- Joins a robot's forearm tube to its first wrist housing; 1,500 a year.
- Datum: the housing's rim, with +z into the tube; angles run anticlockwise seen from the tube.
- Housing: an 84 mm recess, 3 mm deep, with a 64 mm opening. It has ten M3 threads on a 75 mm circle from 0°, and a 4 mm dowel at 18° on that circle.
- Tube: 89 mm outside, bored 84 mm for 30.5 mm. It has a 4.05 mm dowel hole at 54°, z = 17, and eight countersunk M3 holes at ±27° and ±81°, z = 9 and 25.
- The tube's end meets the housing's rim.
- Load: up to 80 N m of bending or twist, and 200 N across.
- Cables pass through. Nothing may leak into the arm (IP54), and the wrist must stay square to the tube.

The tube's 2.5 mm wall cannot hold the housing's axial screws, so this ring supplies the metal. It is a plain turned part in 6061-T6: 83.9 mm outside, 64 mm bore and 33 mm long, of which 3 mm enters the housing.

Epoxy fills the 0.05 mm gap to the tube. Over π × 84 × 30 = 7,900 mm², an 80 N m twist gives 80,000 / (42 × 7,900) = 0.24 MPa. The radial dowel sets the angle while the epoxy cures, and eight M3 screws lock the bond.

The ten long screws run through the full length, with their heads inside the tube. The radial screws sit 9° from them, which leaves about 2.7 mm of metal between the holes. All radial holes are blind; the tapped ones stop about 2 mm short of the bore, so none opens a leak.

A 1.35 mm chamfer on the housing end presses an O-ring into the corner of the recess.

CAD program (CadQuery, mm):

```python
"""Forearm end. Screwed to the wrist housing, it is bonded and sealed into the tube all round with epoxy, until the housing's rim meets the tube's end.
A dowel, bonded in with it, sets J4 parallel to J3, and eight screws lock the bond. J4's cartridge comes out of its housing without parting it."""

import math
import cadquery as cq

SEAT_PLAY = 0.1
LEAD, EDGE = 0.5, 0.3  # lead-in chamfer, broken edge
SEAL_CHAMFER = 1.35
DRILL_POINT, JIG_POINT = 140, 118
PITCH = {2: 0.4, 2.5: 0.45, 3: 0.5, 4: 0.7, 5: 0.8, 6: 1, 8: 1.25, 10: 1.5, 12: 1, 20: 1, 25: 1.5}  # M12 to M25 are fine threads
CLEARANCE = {2: 2.4, 2.5: 2.9, 3: 3.4, 4: 4.5, 5: 5.5, 6: 6.6, 8: 9, 10: 11}  # ISO 273 medium
SEAT_PILOT, SEAT_SINK, SEAT_OPENING = 84, 3, 64
SEAT_CIRCLE, SEAT_COUNT, SEAT_SCREW, SEAT_DOWEL, SEAT_PHASE = 75, 10, 3, 4, 0
FOREARM_D = 89
END_SPIGOT = 30
END_BORE = SEAT_OPENING
LOCK_SCREW = 3
WRIST_SCREW_ANGLES, WRIST_SCREW_ROWS, WRIST_SCREW_LENGTH, WRIST_PIN, WRIST_PIN_HOLE, WRIST_PIN_AT = (-81, -27, 27, 81), (9, 25), 8, (4, 8), 4.05, (54, 17)


def sin(angle):
    return math.sin(math.radians(angle))


def cos(angle):
    return math.cos(math.radians(angle))


def tan(angle):
    return math.tan(math.radians(angle))


def radial(radius, angle, z):
    """A face that looks away from the axis."""
    return cq.Plane(origin=(radius * cos(angle), radius * sin(angle), z), xDir=(0, 0, 1), normal=(cos(angle), sin(angle), 0))


def blind_hole(face, d, depth, drill, run_out=0, point=DRILL_POINT):
    """A hole of diameter d into a face; the drill before it goes deeper by the run-out."""
    deep = depth + run_out
    profile = [(0, 0), (d / 2, 0), (d / 2, -depth)]
    if run_out:
        profile += [(drill / 2, -depth), (drill / 2, -deep)]
    profile.append((0, -deep - drill / 2 / tan(point / 2)))
    hole = cq.Workplane("XZ").polyline(profile).close().revolve(360, (0, 0), (0, 1))
    return cq.Workplane(obj=hole.val().moved(cq.Location(face)))


# z = 0 is the rim of the wrist housing's port.
z0 = -SEAT_SINK
length = SEAT_SINK + END_SPIGOT
part = (
    cq.Workplane("XY", origin=(0, 0, z0))
    .circle((SEAT_PILOT - SEAT_PLAY) / 2)
    .circle(END_BORE / 2)
    .extrude(length)
    .faces("<Z").edges(cq.selectors.RadiusNthSelector(1)).chamfer(SEAL_CHAMFER)
    .faces("<Z").edges(cq.selectors.RadiusNthSelector(0)).chamfer(LEAD)
    .faces(">Z").edges().chamfer(LEAD)
)

# flange screws
part = part.cut(
    cq.Workplane("XY", origin=(0, 0, z0))
    .polarArray(SEAT_CIRCLE / 2, SEAT_PHASE, 360, SEAT_COUNT)
    .circle(CLEARANCE[SEAT_SCREW] / 2)
    .extrude(length)
)

# flange dowel: a blind hole that shuts the dowel in
dowel_angle = SEAT_PHASE + 180 / SEAT_COUNT
dowel_face = cq.Plane(
    origin=(SEAT_CIRCLE / 2 * cos(dowel_angle), SEAT_CIRCLE / 2 * sin(dowel_angle), z0),
    xDir=(1, 0, 0),
    normal=(0, 0, -1),
)
part = part.cut(blind_hole(dowel_face, SEAT_DOWEL, SEAT_DOWEL + EDGE, SEAT_DOWEL - 0.2, run_out=0.8))

# The radial holes are blind, so that none opens into the arm.
tube = (FOREARM_D - SEAT_PILOT) / 2

# wrist dowel
pin_face = radial(SEAT_PILOT / 2, *WRIST_PIN_AT)
part = part.cut(blind_hole(pin_face, WRIST_PIN_HOLE, WRIST_PIN[1] - tube, WRIST_PIN_HOLE - 0.2, point=JIG_POINT))

# wrist screws
pitch = PITCH[LOCK_SCREW]
for angle in WRIST_SCREW_ANGLES:
    for z in WRIST_SCREW_ROWS:
        face = radial(SEAT_PILOT / 2, angle, z)
        part = part.cut(blind_hole(face, LOCK_SCREW, WRIST_SCREW_LENGTH - tube + 1, LOCK_SCREW - pitch, run_out=1.5 * pitch + 0.2))

result = part
```
